- Front half of a toy robot's rigid left arm, from shoulder shell to wrist.
- Datum: elbow; X runs to the hand, Z forward, parting at Z = 0.
- Shoulder: the arm's root is at (-13.2, -18.8), its axis at 55 degrees to X. The shoulder shell has an 18.2 mm hole there in a 1.8 mm wall, its outer face 2.5 mm from the root toward the shoulder. Ribs inside it bear 9.25 mm off the axis, turned 23 degrees, to stop rotation.
- Wrist: 17 mm journal along X; its 26 mm flange lies at X 74.9 to 77.3, with a 2 mm rubber ring ahead of it that must rub.
- Back half: clearance holes for 2.6 mm screws at (-13.5, -1), (22, -17), (69, ±17.5), each with a 5.6 mm seat, 1 mm deep, at the parting for this half's screw boss.
- Trim: glued pegs, 3 × 4.5 mm, at (31, ±10), (73, 0); 6.6 mm stems on the parting at X 48, both sides.
- Load: 20 N at the claw, 154 mm from the root.
- 100,000 a year.

The wrist's flange is wider than its journal and has to be trapped, so the arm must close round it, and this is an injection-moulded half shell. ABS takes the screws and glues to the trim.

The forearm is a barrel with 1.8 mm walls. The root works harder, so its neck is 18 mm outside and 12.8 inside. The claw's load gives 20 × 154 = 3,080 N mm. If the halves slide on each other, each takes half on 76 mm³: 20 MPa. The upper arm keeps that 2.6 mm wall, and the forearm's elbow end has 3 mm.

A 24 mm flange behind the neck holds the arm in the shoulder shell, and a flat on it, 9.2 mm off the axis, stops it turning.

The wrist's end wall leaves about 1.6 mm for the 2 mm ring, which gives the rubbing fit.

Screw bosses stand 1 mm into the other half to align the seam. One peg hole is round; the others are slots, 0.4 mm longer.

The model, in build123d:

```python
"""Left arm front."""

from bisect import bisect
from cmath import phase
from functools import cache
from itertools import accumulate, pairwise
from math import copysign, cos, dist, hypot, pi, radians, sin, sqrt, tan
from build123d import *

WALL = 1.8
RIB = 1.2
DRAFT = 0.6  # ribs, bosses and bores
SHELL_DRAFT = 1.5
FRONT, BACK = 1, -1  # the two sides of a parting
LEFT, RIGHT = 1, -1
SEAM_DEPTH, SEAM_WIDTH = 0.45, 0.8  # engraved panel lines
PEG_D = 3
PEG_LENGTH = 4.5
PEG_SLOT = 0.4  # one hole of a plate is round; the others are this much longer toward it
STEM_D = 6.6  # holes in the seams, for the stems of ears and side discs
SCREW = dict(d=2.6, length=8, head=4.9, pilot=2.1, clear=2.8, boss=5.4, well=5.6, floor=3)  # shells
PC_PILOT = 0.85  # of the screw, so that polycarbonate bosses don't crack
SPIGOT, LEAD_IN = 1, 0.4  # a screw boss enters the other half by this, and has this chamfer
UPPER_ARM = {LEFT: 23, RIGHT: 16}
ELBOW_WALL, FOREARM_END_WALL = 2.6, 3  # these take a hand's leverage when the arm is forced against its stop
ELBOW_BEND = {LEFT: 55, RIGHT: 51}
ARM_SWIVEL = {LEFT: 23, RIGHT: 40}
ARM_NECK_D, ARM_FLANGE_D, ARM_FLANGE, ARM_KEY = 18, 24, (-7.7, -4.7), 9.2  # along the upper arm, from its root
DISC_X = 48
ARM_SCREWS = {LEFT: ((-13.5, -1), (22, -17), (69, 17.5), (69, -17.5))}
ARM_SCREWS[RIGHT] = (*ARM_SCREWS[LEFT], (86.6, 15.5), (86.6, -15.5))
ELBOW_SEAM_X = 17.5
PANEL_PEGS = ((31, -10), (31, 10), (73, 0))
SIGHT_PEGS = ((39, 0), (60, 0))
WRIST_X = 81
WRIST_JOURNAL_D = 17
WRIST_FLANGE = (74.9, 77.3)
WRIST_LUG = (17, 3)
NOSE_D = 37
NOSE_X = (91.5, 105.5)
MUZZLE_D = 29
DRUM_X = 30.1
DRUM_R = 23
DRUM_FLAT = 18.5
DRUM_CORNER = 4
GUIDE_X = (55, 58)


def slanted(a, b, front, back, n=2.5, peak=0.5):
    """A section on the chord from a to b, which rises by front on the +Z side and by back on the other."""
    return (*a, *b, front, back, *(n if isinstance(n, tuple) else (n, n)), peak)


def chord(row):
    """A section's ends, the direction between them, and the direction in which the loft runs on."""
    a, b = complex(*row[:2]), complex(*row[2:4])
    return a, b, (b - a) / abs(b - a), (b - a) / abs(b - a) * 1j


def moved_in(row, at_a, at_b, front, back, along=0.0):
    a, b, across, on = chord(row)
    a, b = a + across * at_a + on * along, b - across * at_b + on * along
    return (a.real, a.imag, b.real, b.imag, row[4] - front, row[5] - back, *row[6:])


def rounded_end(row, depth, kind):
    """Sections that close an end over depth: a "dome", or a flat with an "edge" of that radius."""
    a, b, _, _ = chord(row)
    sizes = (abs(b - a) * row[8], abs(b - a) * (1 - row[8]), row[4], row[5]) if kind == "dome" else (abs(depth),) * 4
    return [moved_in(row, *(s * (1 - f) for s in sizes), depth * (1 - sqrt(1 - f * f))) for f in (0.16, 0.3, 0.45, 0.6, 0.75, 0.87, 0.95, 1)]


def spaced(rows, step):
    """Sections at even steps, on curves that pass through the given ones and never overshoot them."""
    gaps = [max(dist(a[:2], b[:2]), dist(a[2:4], b[2:4]), hypot(dist(a[:4], b[:4]) / 2, max(abs(a[4] - b[4]), abs(a[5] - b[5]))))
            for a, b in pairwise(rows)]
    rates = [[(v - u) / h for u, v in zip(a, b)] for (a, b), h in zip(pairwise(rows), gaps)]
    slopes = [rates[0], *([2 * p * q / (p + q) if p * q > 0 else 0 for p, q in zip(a, b)] for a, b in pairwise(rates)), rates[-1]]
    run, count, out = [0, *accumulate(gaps)], max(round(sum(gaps) / step), 8), []
    for i in range(count + 1):
        k = min(bisect(run, run[-1] * i / count) - 1, len(gaps) - 1)
        t, h = (run[-1] * i / count - run[k]) / gaps[k], gaps[k]
        out.append(tuple((1 + 2 * t) * (1 - t) ** 2 * a + t * (1 - t) ** 2 * h * p + t * t * (3 - 2 * t) * b + t * t * (t - 1) * h * q
                         for a, b, p, q in zip(rows[k], rows[k + 1], slopes[k], slopes[k + 1])))
    return out


def offset_rows(rows, wall, ends):
    """The sections of the surface that lies one wall inside, or outside if wall is negative."""
    out, way, chords = [], copysign(1, wall), [chord(r) for r in rows]
    crowns = [a + (b - a) * r[8] for (a, b, _, _), r in zip(chords, rows)]
    for k, (row, (a, b, across, _)) in enumerate(zip(rows, chords)):
        if any(end != "open" and abs(((crowns[k] - tip) / chords[i][2]).imag) < wall for end, tip, i in zip(ends, (crowns[0], crowns[-1]), (0, -1))):
            continue
        near = range(max(k - 200, 0), min(k + 200, len(rows)))
        rails = ([(chords[j][0] - a) / across for j in near], [(b - chords[j][1]) / across for j in near],
                 *([complex(row[i] - rows[j][i], ((crowns[j] - crowns[k]) / across).imag) for j in near] for i in (4, 5)))
        out.append(moved_in(row, *(way * max(way * p.real + sqrt(wall ** 2 - p.imag ** 2) for p in rail if abs(p.imag) < abs(wall))
                                   for rail in rails)))
    out = [r for r in out if min(r[4], r[5], dist(r[:2], r[2:4]) / 2) > 1.5]
    return [moved_in(out[0], 0, 0, 0, 0, -1)] * (ends[0] == "open") + out + [moved_in(out[-1], 0, 0, 0, 0, 1)] * (ends[1] == "open")


def arch(row, side, lean, tilt):
    """Half of a section. Its flanks lean in by lean and its plane by tilt, for draft."""
    a, b, across, on = chord(row)
    high, width, fine = row[4 if side > 0 else 5], abs(b - a), []
    for k in range(401):
        turn, end = k * pi / 400, k > 200
        rise = abs(sin(turn)) ** (2 / row[6 + end]) if 0 < k < 400 else 0
        half = width * (1 - row[8] if end else row[8])
        spot = a + across * (width * row[8] - (half - min(lean * high, half / 2) * rise) * copysign(abs(cos(turn)) ** (2 / row[6 + end]),
                cos(turn))) + on * tilt * high * rise
        fine.append((spot.real, spot.imag, side * high * rise))
    run, count = [0, *accumulate(dist(p, q) for p, q in pairwise(fine))], 16
    marks = [(bisect(run, s := run[-1] * k / count) - 1, s) for k in range(1, count)]
    points = [fine[0], *(tuple(u + (v - u) * (s - run[i]) / (run[i + 1] - run[i]) for u, v in zip(fine[i], fine[i + 1])) for i, s in marks), fine[-1]]
    ways = [(across * lean + on * tilt * way, side * way) for way in (1, -1)]
    return Edge.make_spline(points, [Vector(w.real, w.imag, z).normalized() * (run[-1] / count) for w, z in ways], parameters=list(range(count + 1)),
                            scale=False)


@cache
def body(rows, side, wall=0.0, ends=(None, None), step=4.0):
    """The half of a sculpted body on one side of the parting; with wall, the room inside it. An end is square (None), "open", or (depth, kind)."""
    first, last = (rounded_end(r, way * e[0], e[1]) if isinstance(e, tuple) else [r] for r, e, way in zip((rows[0], rows[-1]), ends, (1, -1)))
    rows = spaced([*first, *rows[1:-1], *last[::-1]], 0.1 if wall else 0.5)
    rows = spaced(offset_rows(rows, wall, ends) if wall else rows, step)
    slope, arches = tan(radians(SHELL_DRAFT)), []
    for k, row in enumerate(rows):
        before, after = rows[max(k - 1, 0)], rows[min(k + 1, len(rows) - 1)]
        steep = max(abs(run := (complex(*after[i:i + 2]) - complex(*before[i:i + 2])) / chord(row)[2]) / max(abs(run.imag), 1e-6) for i in (0, 2))
        arches.append(arch(row, side, slope * min(steep, 3), slope * (1 - 2 * k / (len(rows) - 1)) * 0.6))
    face = Shell.make_loft([Wire([a]) for a in arches]).face()
    rails, tips = ([e for e in face.edges() if (abs((e @ 0.5).Z) < 1e-3) == flat] for flat in (True, False))
    chords = [Edge.make_line(e @ 0, e @ 1) for e in tips]
    solid = Solid(Shell([face, Face(Wire(rails + chords)), *(Face(Wire([e, c])) for e, c in zip(tips, chords))]))
    return solid if solid.volume > 0 else Solid(solid.wrapped.Reversed())


def outline(points, z=0.0, inset=0.0, least=0.15):
    """A closed outline through corners (x, y) or (x, y, radius), drawn in by inset; no radius shrinks under least."""
    spots = [complex(*p[:2]) for p in points]
    hand = copysign(1, sum((a.conjugate() * b).imag for a, b in zip(spots, spots[1:] + spots[:1])))
    corners = []
    for k, here in enumerate(spots):
        come, go = here - spots[k - 1], spots[(k + 1) % len(spots)] - here
        come, go = come / abs(come), go / abs(go)
        turn = phase(go / come)
        here += (come + go) * 1j * hand * inset / (1 + cos(turn))
        radius = max(points[k][2] - inset * hand * copysign(1, turn), least) if len(points[k]) > 2 else 0
        back = radius * abs(tan(turn / 2))
        corners.append((here - come * back, here + (go - come) / abs(go - come) * radius * (1 / cos(turn / 2) - 1),
                        here + go * back) if radius else (here,))
    corners = [[Vector(p.real, p.imag, z) for p in corner] for corner in corners]
    edges = [[Edge.make_three_point_arc(*a)] if len(a) > 1 else [] for a in corners]
    return Wire([e for arc, a, b in zip(edges, corners, corners[1:] + corners[:1]) for e in (*arc, Edge.make_line(a[-1], b[0]))])


def prism(points, z0, z1, draft=DRAFT, inset=0.0):
    """An outline extruded from z0 to z1, shrinking by draft on its way."""
    return Solid.make_loft([outline(points, z0, inset), outline(points, z1, inset + abs(z1 - z0) * tan(radians(draft)))], ruled=True)


def post(at, d, z0, z1, draft=DRAFT):
    """A round post or pin of diameter d at z0, shrinking by draft toward z1."""
    plane, length = Plane((*at, z0), x_dir=(0.6, 0.8, 0), z_dir=(0, 0, z1 - z0)), abs(z1 - z0)
    return Solid.make_cone(d / 2, d / 2 - length * tan(radians(draft)), length, plane) if draft else Solid.make_cylinder(d / 2, length, plane)


def rib(a, b, tip, root, thick=RIB):
    """A straight rib from a to b, which thickens from its tip to its root."""
    a, b = complex(*a), complex(*b)
    side = (b - a) / abs(b - a) * 0.5j * thick
    return prism([(p.real, p.imag) for p in (a - side, b - side, b + side, a + side)], tip, root, -DRAFT)


def turned(profile):
    """A profile of (z, radius) or (z, radius, corner radius), turned about Z."""
    return Solid.revolve(Face(Plane(origin=(0, 0, 0), x_dir=(0, 0, 1), z_dir=(0.8, -0.6, 0)) * outline(profile)), 360, Axis.Z)


def barrel(profile, side=0, wall=0.0):
    """A profile of (x, radius) turned about X: all round, or the half on one side of the parting; with wall, the room inside it."""
    face = Face(outline([p if p[1] else (p[0], -wall) for p in profile], 0, wall))
    return Solid.revolve(face, 180 if side else 360, Axis((0, 0, 0), (side or 1, 0, 0)))


def rod(start, angle, d, length):
    """A round bar that lies in the parting."""
    return Solid.make_cylinder(d / 2, length, Plane((*start, 0), x_dir=(0, 0, 1), z_dir=(*polar(1, angle), 0)))


def box_corners(x0, x1, y0, y1, radius=0):
    return [(x, y, radius) if radius else (x, y) for x, y in ((x0, y0), (x1, y0), (x1, y1), (x0, y1))]


def polar(radius, angle, about=(0, 0)):
    return about[0] + radius * cos(radians(angle)), about[1] + radius * sin(radians(angle))


def height(solid, at):
    """How far a half body rises from the parting at a place."""
    return max((point.Z for point, _ in solid.find_intersection_points(Axis((*at, 0), (0, 0, 1)))), key=abs)


def seam_lines(lines, inside, z0, z1):
    """Engraved panel lines along strips (a, b), down to the surface inside."""
    return [cut for a, b in lines for cut in (rib(a, b, z0, z1, SEAM_WIDTH - 0.3) - inside).solids()]


def outward(side):
    """Turns over what is drawn for the left, or for the +Z side."""
    return Rot(90 - 90 * side, 0, 0)


def pilot_bosses(spots, side, size=SCREW, length=45):
    radius = size["boss"] / 2
    boss = turned([(-SPIGOT, 0), (-SPIGOT, radius - LEAD_IN), (LEAD_IN - SPIGOT, radius), (length, radius + taper(length + SPIGOT - LEAD_IN) / 2), (length, 0)])
    return [Pos(*at) * outward(side) * boss for at in spots]


def spigots(spots, side, size=SCREW):
    """The tips of the pilot bosses that stand out of their half."""
    return pilot_bosses([at for at in spots if len(at) == 2], side, size, 0)


def pilot_holes(spots, side, depths, size=SCREW, in_pc=False):
    return [post(at[:2], PC_PILOT * size["d"] if in_pc else size["pilot"], Pos(*at).position.Z - SPIGOT * side, abs(depth) * side)
            for at, depth in zip(spots, depths)]


def to_wall(room, spots):
    """How deep holes go that leave only the wall under them."""
    return [abs(height(room, at[:2])) - 0.4 for at in spots]


def well_bosses(spots, side, size=SCREW, draft=DRAFT):
    return [Pos(*at) * post((0, 0), size["well"] + 2.6, -0.5 * side, 55 * side, -draft) for at in spots]


def wells(spots, side, size=SCREW):
    """For each screw: the seat of the other half's spigot, the clearance hole, and the well that takes head and driver."""
    return [Pos(*at) * tool for at in spots for tool in (post((0, 0), size["boss"] + 0.2, -0.5 * side, SPIGOT * side),
                                                         post((0, 0), size["clear"], SPIGOT * side, size["floor"] * side, 0),
                                                         post((0, 0), size["well"], size["floor"] * side, 60 * side, -DRAFT))]


def peg_bosses(spots, skin):
    return [post(at, PEG_D + 2.6, height(skin, at) - PEG_LENGTH - 1.8, 50, -DRAFT) for at in spots]


def peg_holes(spots, skin):
    """The first hole places the plate; the others are slots that point at it."""
    (first, *others), depth = spots, PEG_LENGTH + 0.4
    holes = [socket(first, PEG_D, height(skin, first), depth)]
    for at in others:
        floor = Plane((*at, height(skin, at) - depth), x_dir=(at[0] - first[0], at[1] - first[1], 0), z_dir=(0, 0, 1))
        with BuildPart() as slot:
            with BuildSketch(floor):
                SlotCenterToCenter(PEG_SLOT, PEG_D - taper(depth))
            extrude(amount=depth + 6, taper=-DRAFT)
        holes.append(slot.part)
    return holes


def taper(length):
    """What draft takes off a diameter over a length."""
    return 2 * length * tan(radians(DRAFT))


def socket(at, d, mouth, depth, side=FRONT):
    """The hole for a peg: it has diameter d at its mouth, and opens toward side."""
    return post(at, d - taper(depth), mouth - side * depth, mouth + side * 6, -DRAFT)


FOREARM = {LEFT: ((7.5, 0), (8.5, 13), (12, 24, 9), (DISC_X, 30.1, 175), (WRIST_X - 1.6, 26, 3), (WRIST_X + 0.5, 0)),
           RIGHT: ((7.5, 0), (8.5, 13), (12, 24, 9), (DISC_X, 30.1, 175), (83.2, 25.5, 2), (84.6, 22.3), (NOSE_X[0] - 0.3, 21.8),
                   (NOSE_X[0], NOSE_D / 2), (NOSE_X[1] - 0.2, NOSE_D / 2, 0.8), (NOSE_X[1] + 0.6, 0))}


def root_place(hand):
    """The root of the upper arm; X runs along it to the elbow."""
    return Rot(0, 0, ELBOW_BEND[hand]) * Pos(-UPPER_ARM[hand], 0)


def upper_arm_rows(hand):
    bend, root = ELBOW_BEND[hand], polar(UPPER_ARM[hand] + 2.3, ELBOW_BEND[hand] + 180)
    outer, inner = polar(20, bend + 90, root), polar(15.5, bend - 90, root)
    return (slanted(outer, inner, 17, 17, 2.1),
            slanted(((outer[0] - 10) / 2 - 1.2, (outer[1] + 11) / 2 + 1.2), ((inner[0] - 0.5) / 2, (inner[1] - 15.5) / 2), 16, 16, 2.1),
            slanted((-10, 11), (-0.5, -15.5), 14.7, 14.7, 2.1), slanted((2, 14.3), (3.5, -13), 13.7, 13.7, 2.1),
            slanted((14, 13.5), (14, -12.7), 13.3, 13.3, 2.1))


def arm_openings(hand):
    end = rod((WRIST_X - 3, 0), 0, WRIST_JOURNAL_D + 0.3, 6) if hand == LEFT else rod((NOSE_X[1] - 3, 0), 0, MUZZLE_D + 0.3, 6)
    return [root_place(hand) * rod((-9, 0), 0, ARM_NECK_D - 2 * ELBOW_WALL, 10.5), end, *(rod((DISC_X, way * 22), way * 90, STEM_D, 9) for way in (-1, 1))]


def drum_line(grow=0.0):
    """The outline of the launcher's gearbox and guide plate: round, with a flat that keys it."""
    with BuildSketch() as sketch:
        Circle(DRUM_R + grow)
        split(bisect_by=Plane.YZ.offset(-DRUM_FLAT - grow))
        fillet(sketch.vertices().group_by(Axis.X)[0], DRUM_CORNER + grow)
    return sketch.face()


LAUNCHER = Rot(0, 90, 0)  # Z runs along the forearm


def arm_ribs(hand, side):
    rim, root = -0.5 * side, 32 * side
    ribs = [rib((DISC_X - 5, way * 25.7), (DISC_X + 5, way * 25.7), rim, root, 2.6) for way in (-1, 1)]
    if hand == RIGHT:
        ribs += [rib((DRUM_X - 3, way * y), (GUIDE_X[1] + 3, way * y), tip * side, root) for way in (-1, 1) for y, tip in ((11, 14.5), (19, 9))]
    elif side == BACK:  # the wrist's stops
        ribs += [rib((WRIST_FLANGE[0] - 0.5, way * 15.6), (WRIST_X - 1, way * 15.6), -WRIST_LUG[1] - 0.02, root, 2) for way in (-1, 1)]
    return ribs


def launcher_seat(side):
    """The launcher's place in the ribs, from its gearbox to its guide plate; the ends are drafted as a lead-in"""
    ends = prism(box_corners(DRUM_X - 1.2, GUIDE_X[1] + 1.2, -30, 30), -side, DRUM_R * side, 3)
    lands = prism(box_corners(0, 2 * GUIDE_X[1], -20.5, 20.5), 0, 13 * side)  # the outer ribs end blunt
    return ends & (LAUNCHER * Solid.extrude(drum_line(0.1), (0, 0, 2 * GUIDE_X[1]))).fuse(lands)


hand = LEFT
side = FRONT

rows, skin, spots, fixings = upper_arm_rows(hand), barrel(FOREARM[hand], side), PANEL_PEGS if hand == LEFT else SIGHT_PEGS, ARM_SCREWS[hand]
bore = [(x + (FOREARM_END_WALL - WALL) * (x < DRUM_X), *rest) for x, *rest in FOREARM[hand]]
hollow = barrel(bore, side, WALL).fuse(body(rows, side, ELBOW_WALL, (None, "open")))
inside = [*arm_ribs(hand, side), *((*pilot_bosses(fixings, side), *peg_bosses(spots, skin)) if side == FRONT else well_bosses(fixings, side))]
if hand == RIGHT:
    inside = [solid for tool in inside for solid in tool.cut(launcher_seat(side)).solids()]
seams = [((ELBOW_SEAM_X, -30), (ELBOW_SEAM_X, 30))] + [((ELBOW_SEAM_X, 0), (PANEL_PEGS[0][0] - 5, 0))] * (hand == LEFT and side == FRONT)
with BuildPart() as room:
    add(hollow)
    add(inside, mode=Mode.SUBTRACT)
with BuildPart() as half:
    add(skin)
    add(seam_lines(seams, barrel(FOREARM[hand], side, SEAM_DEPTH), -0.5 * side, 32 * side), mode=Mode.SUBTRACT)
    add(body(rows, side))
    add(root_place(hand) * barrel([(ARM_FLANGE[0] - 0.1, 0), (ARM_FLANGE[0] + 0.2, ARM_FLANGE_D / 2), (ARM_FLANGE[1] - 0.2, ARM_FLANGE_D / 2),
                                   (ARM_FLANGE[1], ARM_NECK_D / 2),
                                   (-1.2, ARM_NECK_D / 2), (-1.2, 0)], side))
    add(room.part, mode=Mode.SUBTRACT)
    flat = root_place(hand) * Rot(ARM_SWIVEL[hand] + 90 - 90 * side, 0, 0) * Solid.make_box(4, 20, 4, Plane((ARM_FLANGE[1] - 3.9, -10, ARM_KEY)))
    add([*arm_openings(hand), flat], mode=Mode.SUBTRACT)
    if side == FRONT:
        add(spigots(fixings, side))
        add([*pilot_holes(fixings, side, to_wall(hollow, fixings)), *peg_holes(spots, skin)], mode=Mode.SUBTRACT)
    else:
        add(wells(fixings, side), mode=Mode.SUBTRACT)

result = half.part
```
